Design the inner half of a toy robot's right lower leg. Datum: knee axis at the seam; (forward, up), and depth toward the robot's middle.

Knee: the body's sleeve, 31.7 mm tapering to 30.8, enters to depth 12.4; the body's flank is at 50. A 6 mm hexagon shaft must turn with the leg, and a clip on it at depth 8.1 retains the leg. A 7.6 mm post, 11.5 mm off axis, sweeps from 150 to 250 degrees and must be stopped at both ends against 300 N. A 7.5 mm lead way follows it at radius 9.4, from -35 to 65 degrees.

Ankle at (38, -106): the foot's face is at 33.7; a 14 mm trunnion ends at 36.6 and its 5 mm post, with a washer-head screw, at 38.3. A 5 mm stud enters at (-12, 16) from depth 47.3 to 41. A push rod behind the leg reaches depth 6.6. A 48.6 mm disc with a 19 mm seat is cemented over the ankle. The lead plugs into a socket, 7.8 × 6.6 × 12 mm, glued in the leg at (42, -30) from depth 30 to 18. Screws from the outer half arrive at (13.5, -26), (56.5, -41) and (1, 22.4). 200,000 a year.

Nearly everything here happens at the knee, so I build the leg round a tube 38 mm across and 47 mm deep, 3 mm short of the body. It is an ABS shell with 2 mm walls, moulded with a straight pull. Round the sleeve the tube's wall grows from 2.2 to 3.1 mm, and at the rear tube and fairing are one solid, 3 to 5 mm thick, as a core between them would be too thin. That spot cools last and may sink, so look at it on the first mouldings.

The tube's bore tapers with the sleeve, so draft adds only about 0.3 mm of play. A 4 mm bulkhead, from 8.2 to 12.2 mm deep, fits between sleeve and clip. It holds the hexagon, and its curved slot stops the post: 300 / (7.6 × 4) = 9.9 MPa. A second slot lets the lead swing, and a cradle inside the leg holds its socket.

At the ankle a 2.2 mm plate carries a 19 mm collar with a 14.3 mm bore. A web about 1.35 mm thick is left between the trunnion's shoulder and the screw head, 0.35 mm thinner than the gap, so the screw can be tight and the joint free.

The stud's hole sits in a thickened boss tied to the shell. Two screw bosses stand 1.6 mm past the seam and locate the outer half. The rear is cut away for the rod.

CAD program (CadQuery, mm):

```python
"""Right shank inner. X forward, Y up, from the knee axis at the seam.

It is drawn as the left one, with depth along +Z, and mirrored at the end: in the result depth runs along -Z.
"""

from math import acos, atan2, cos, degrees, dist, pi, radians, sin, tan
import cadquery as cq

WALL = 2.0
DRAFT = 1.0  # degrees on skins
RIB_DRAFT, BOSS_DRAFT = 0.6, 0.55  # degrees on ribs and bores, and on tall bosses
PILOT_D = 2.35
BOSS_D = 5.8
SPIGOT_L = 1.6
PIVOT_POST_D = 5.0
CEMENT = 0.06  # play of a cemented seat


def polar(radius, angle, centre=(0, 0)):
    return centre[0] + radius * cos(radians(angle)), centre[1] + radius * sin(radians(angle))


def less(point, origin):
    return point[0] - origin[0], point[1] - origin[1]


def bearing(start, end):
    return degrees(atan2(end[1] - start[1], end[0] - start[0]))


FOOT_X = 95.0
ANKLE = (92, 57)
KNEE = (54, 163)
ROD_CRANK = polar(11.5, 250, KNEE)
PLATE_LOW = polar(20, 127, KNEE)
KNEE_FOLD = 100  # degrees that the knee folds
ANKLE_D, ANKLE_SHOULDER, ANKLE_END = 14.0, 29.6, 31.3  # trunnion and its post
SHANK_SEAM, TUBE_R, TUBE_START = 102.0, 19.0, 55.0
SHANK_INNER = dict(cap=SHANK_SEAM - TUBE_START, thigh=35, block=37, plate=36.2)  # heights from the seam
THIGH = [(-7, -14), (12, -46), (43, -19), (11, 12)]
SHANK_BLOCK = [(14, -29), (43, -13, 2), (66, -39, 2), (63.5, -85), (12.5, -41)]
SHANK_PLATE = [(13.4, -38), (15.2, -100), (15.2, -128.8, 22.7), (60.8, -128.8, 22.7), (60.8, -100), (62.6, -78), (45, -50)]
SHANK_MOUTH = [(0, -40.3), (50, -40.3), (61.6, -79), (75, -79), (75, -140), (0, -140)]
ROD_WAY = [(-16, -11), (-2, -8), (9, -27), (18, -36), (20, -50), (-6, -50)]
FAIRING = [(-17.5, 23.5, 6), (-21.5, -6, 10), (-11, -15), (0, 0), (-4, 20, 5.5)]
SHANK_SCREWS, TUBE_EAR = [(13.5, -26), (56.5, -41)], (1, 22.4)
ANKLE_COLLAR_D = 19.0
HEX_AF = 6.0
BULKHEAD, CRANK_POST_D = (89.8, 93.8), 7.6  # from the robot's middle; the ends of its slot for the crank's post are the fold's stops
LEAD_WAY_R, LEAD_WAY_ANGLE, LEAD_WAY_D = 9.4, 65, 7.5  # a JST PHR-2 plug passes it
LEAD_SOCKET_AT = (42, -30)
LEAD_SOCKET_FOOT = 30.0
LEAD_SOCKET = (7.8, 6.6, 12.0)
SLEEVE_D = 31.8
PLATE_STUD_D = 5.0


def rim(corners, inset=0.0, z=0.0):
    """The edges round corners (x, y) or (x, y, radius), set in all round."""
    if sum(a[0] * b[1] - b[0] * a[1] for a, b in zip(corners, corners[1:] + corners[:1])) < 0:
        corners = corners[::-1]
    points, ends = [cq.Vector(c[0], c[1], z) for c in corners], []
    for k, corner in enumerate(corners):
        come = (points[k] - points[k - 1]).normalized()
        go = (points[(k + 1) % len(points)] - points[k]).normalized()
        turn = atan2(come.cross(go).z, come.dot(go))
        inward = cq.Vector(-come.y - go.y, come.x + go.x, 0).normalized()
        tip, hand = points[k] + inward * (inset / cos(turn / 2)), 1 if turn > 0 else -1
        if len(corner) > 2:
            radius = max(corner[2] - hand * inset, 0.3)
            run = radius * tan(abs(turn) / 2)
            ends.append((tip - come * run, tip + inward * (hand * radius * (1 / cos(turn / 2) - 1)), tip + go * run))
        else:
            ends.append((tip,))
    edges = []
    for here, there in zip(ends, ends[1:] + ends[:1]):
        if len(here) > 1:
            edges.append(cq.Edge.makeThreePointArc(*here))
        edges.append(cq.Edge.makeLine(here[-1], there[0]))
    return edges


def box(x0, x1, y0, y1, radius=None):
    return [(x, y, radius) if radius else (x, y) for x, y in ((x0, y0), (x1, y0), (x1, y1), (x0, y1))]


def hexagon(across_flats):
    return [polar(across_flats / 2 / cos(pi / 6), 60 * k) for k in range(6)]


def round_about(*circles):
    """Corners of a band drawn tight round circles (x, y, radius), given anticlockwise."""
    normals = [bearing(a, b) - degrees(acos((a[2] - b[2]) / dist(a[:2], b[:2]))) for a, b in zip(circles, circles[1:] + circles[:1])]
    corners = []
    for k, (x, y, radius) in enumerate(circles):
        half = (normals[k] - normals[k - 1]) % 360 / 2
        corners.append((*polar(radius / cos(radians(half)), normals[k - 1] + half, (x, y)), radius))
    return corners


def band(start, end, left, right):
    """Corners of a straight strip, so far to the left and to the right of its path."""
    side = bearing(start, end) + 90
    return [polar(-right, side, start), polar(-right, side, end), polar(left, side, end), polar(left, side, start)]


def lean(height, draft=DRAFT):
    return abs(height) * tan(radians(draft))


def flank(low, high):
    """The face between two edges of a loft: a true plane or cone where it is one."""
    a, b, c, d = low.startPoint(), low.endPoint(), high.endPoint(), high.startPoint()
    if low.geomType() == "LINE":
        return cq.Face.makeFromWires(cq.Wire.makePolygon([a, b, c, d], close=True))
    foot, top = low.arcCenter(), high.arcCenter()
    if dist((foot.x, foot.y), (top.x, top.y)) < 1e-7:
        sector = cq.Face.makeFromWires(cq.Wire.makePolygon([foot, a, d, top], close=True))
        axis = (a - foot).cross(low.tangentAt(0)).normalized()
        return cq.Solid.revolve(sector, degrees(low.Length() / low.radius()), foot, foot + axis).faces("%CONE")
    return cq.Face.makeRuledSurface(low, high)


def joined(rims):
    """A solid through closed rims with matching edges."""
    ends = [cq.Face.makeFromWires(cq.Wire.assembleEdges(edges)) for edges in (rims[0], rims[-1])]
    flanks = [flank(*pair) for low, high in zip(rims, rims[1:]) for pair in zip(low, high)]
    return cq.Workplane(obj=cq.Solid.makeSolid(cq.Shell.makeShell(ends + flanks)))


def lofted(corners, levels):
    """A solid through levels (z, inset) of an outline. A single corner is a circle."""
    if len(corners) == 1:
        x, y, radius = corners[0]
        profile = [(0, levels[0][0]), *[(radius - inset, z) for z, inset in levels], (0, levels[-1][0])]
        return cq.Workplane("XZ").polyline(profile).close().revolve(360, (0, 0, 0), (0, 1, 0)).translate((x, y, 0))
    return joined([rim(corners, inset, z) for z, inset in levels])


def tapered(corners, start, end, draft=RIB_DRAFT, inset=0.0):
    """An outline drawn from start to end, narrowing by its draft."""
    return lofted(corners, [(start, inset), (end, inset + lean(end - start, draft))])


def posts(spots, d, start, end, draft=RIB_DRAFT):
    """Round posts or holes, d across at start; they narrow toward end, or widen if the draft is negative."""
    post = tapered([(0, 0, d / 2)], start, end, draft).val()
    return cq.Workplane("XY").pushPoints(spots).eachpoint(lambda loc: post.moved(loc))


def lead_in(corners, mouth, way, size=0.5):
    """The chamfer at the mouth of a hole that runs that way along Z."""
    return lofted(corners, [(mouth - way * 0.1, -size - 0.1), (mouth + way * (size + 0.2), 0.2)])


def arc_slot(radius, start, end, d, mouth, far):
    """The slot in which a post swings about the origin, d wide at its mouth."""
    rims, middle = [], (start + end) / 2
    for z, half in ((mouth, d / 2), (far, d / 2 - lean(far - mouth, RIB_DRAFT))):
        points = [
            polar(radius + half, start),
            polar(radius + half, middle),
            polar(radius + half, end),
            polar(half, end + 90, polar(radius, end)),
            polar(radius - half, end),
            polar(radius - half, middle),
            polar(radius - half, start),
            polar(half, start - 90, polar(radius, start)),
        ]
        points = [cq.Vector(x, y, z) for x, y in points]
        rims.append([cq.Edge.makeThreePointArc(points[k], points[k + 1], points[(k + 2) % 8]) for k in (0, 2, 4, 6)])
    return joined(rims)


def walls(height, edge=1.5):
    """Levels of a drafted wall that ends in a chamfer."""
    return [(0, 0), (height - edge, lean(height - edge)), (height, lean(height - edge) + edge)]


def room(levels, wall=WALL):
    """Levels of the hollow inside walls(), open at the bottom."""
    (z0, i0), (z1, i1), (z2, i2) = levels
    return [(z0 - 1, i0 + wall - lean(1)), (z1 - 0.4 * wall, i1 + wall), (z2 - wall, i2 + 0.45 * wall)]


high, ankle, stud = SHANK_INNER, less(ANKLE, KNEE), less(PLATE_LOW, KNEE)
plate = high["plate"] - 2.2
ear = round_about((*TUBE_EAR, 4.5), (TUBE_EAR[0] - 4.2, 17.9, 0.6), (TUBE_EAR[0] + 4.6, 17.2, 0.6))  # its sides blend into the tube

# Joined forms, hollowed. Bosses and ribs are trimmed to the skin
forms = [
    ([(0, 0, TUBE_R)], walls(high["cap"], 1.8)),
    (THIGH, walls(high["thigh"])),
    (SHANK_BLOCK, walls(high["block"])),
    (FAIRING, walls(high["cap"], 2)),
]
half = lofted(*forms[0])
for form in forms[1:]:
    half = half.union(lofted(*form))
skin = half.translate((0, 0, -0.8))
for corners, levels in forms:
    half = half.cut(lofted(corners, room(levels)))

half = (
    half.union(tapered(SHANK_PLATE, plate, high["plate"], draft=10))
    .cut(lofted(SHANK_BLOCK, room(walls(high["block"]))))
    .cut(tapered(SHANK_MOUTH, -1, plate))
    .cut(tapered(ROD_WAY, -1, 7.6))
)

foot = SHANK_SEAM - FOOT_X  # height of the foot's seam; a screw holds each plate on its trunnion
half = (
    half.union(posts([ankle], ANKLE_COLLAR_D, plate + 1, high["plate"] + 3.4, draft=0))
    .cut(posts([ankle], ANKLE_D + 0.3, plate - 1, foot + ANKLE_SHOULDER + 0.2))
    .cut(lead_in([(*ankle, ANKLE_D / 2 + 0.15)], plate, 1, 0.3))
    .cut(posts([ankle], PIVOT_POST_D + 0.3, plate, plate + 7, draft=0))
    .cut(posts([ankle], ANKLE_D + 0.3, foot + ANKLE_END - 0.15, plate + 7, -RIB_DRAFT))
)

back, face = (SHANK_SEAM - x for x in BULKHEAD)  # a tube runs on the body's sleeve, and its bulkhead lies between the sleeve's end and the clip
half = half.union(tapered([(0, 0, TUBE_R - 1.6)], face, high["cap"], -RIB_DRAFT).intersect(skin))
# it is tied to the fairing's back and end
fairing = tapered(FAIRING, 0, high["cap"] - 1.5, DRAFT, 1.2)
for corners, start in (
    ([(-17.4, 10), (-19.3, -2), (-17.8, -7), (-13, -10), (-11, 10)], face + 0.3),
    ([(*stud, 7.7)], high["cap"] - 7),
):
    half = half.union(tapered(corners, start, high["cap"], -RIB_DRAFT).intersect(fairing))

crank, throw, play = bearing(KNEE, ROD_CRANK) % 360, dist(KNEE, ROD_CRANK), 0.22
half = (
    half.cut(posts([(0, 0)], SLEEVE_D + 0.3, high["cap"] + 0.1, back, BOSS_DRAFT))
    .cut(lead_in([(0, 0, SLEEVE_D / 2 + 0.15)], high["cap"], -1, 0.3))
    .cut(tapered(hexagon(HEX_AF + 0.1), face - 1, back + 1, -RIB_DRAFT))
    .cut(lead_in(hexagon(HEX_AF + 0.2), back, -1))
    .cut(arc_slot(throw, crank - KNEE_FOLD + degrees(play / throw), crank - degrees(play / throw), CRANK_POST_D + 2 * play, back + 0.1, face - 1))
    .cut(arc_slot(LEAD_WAY_R, LEAD_WAY_ANGLE - KNEE_FOLD, LEAD_WAY_ANGLE, LEAD_WAY_D, back + 0.1, face - 1))
)

(x, y), (length, width, _) = LEAD_SOCKET_AT, LEAD_SOCKET
socket = box(x - length / 2, x + length / 2, y - width / 2, y + width / 2)  # cradle for the socket on the wheel motor's lead
half = (
    half.union(tapered(socket, LEAD_SOCKET_FOOT - 6, high["block"] - 1.5, -RIB_DRAFT, -1.3))
    .cut(tapered(socket, LEAD_SOCKET_FOOT, LEAD_SOCKET_FOOT - 7, -RIB_DRAFT, -CEMENT))
    .cut(tapered(box(x - 2, x + 2, y - 6, y + 1.8), high["block"] - WALL, LEAD_SOCKET_FOOT - 7, -RIB_DRAFT))
)

# panel sunk in the fairing's back; it runs out at the cap
half = half.cut(tapered(band((-18.5, 15), (-20.4, 1), 0.7, 2), 14, high["cap"] + 1, -DRAFT))

# Bosses for ST2.9 screws. Their ends stand past the seam and locate the other half
for x, y in SHANK_SCREWS:
    half = half.union(tapered([(x, y, BOSS_D / 2)], -SPIGOT_L, 60, -BOSS_DRAFT).intersect(skin))
half = (
    half.union(posts(SHANK_SCREWS, BOSS_D, -SPIGOT_L, 0, -BOSS_DRAFT))
    .cut(posts(SHANK_SCREWS, PILOT_D, -SPIGOT_L, 22))
)

half = (
    half.union(tapered(ear, 0, 10, inset=0.2))
    .union(tapered(box(TUBE_EAR[0] - 2, TUBE_EAR[0] + 2, TUBE_R - 1.3, TUBE_EAR[1] + 0.6, 1), 9, 23))
    .cut(posts([TUBE_EAR], PILOT_D, 0, 8.4))
    .cut(posts([stud], PLATE_STUD_D + 0.15, high["cap"] - 8, high["cap"] + 1, -RIB_DRAFT))  # for the back plate's stud
)

result = half.mirror("XY")
```
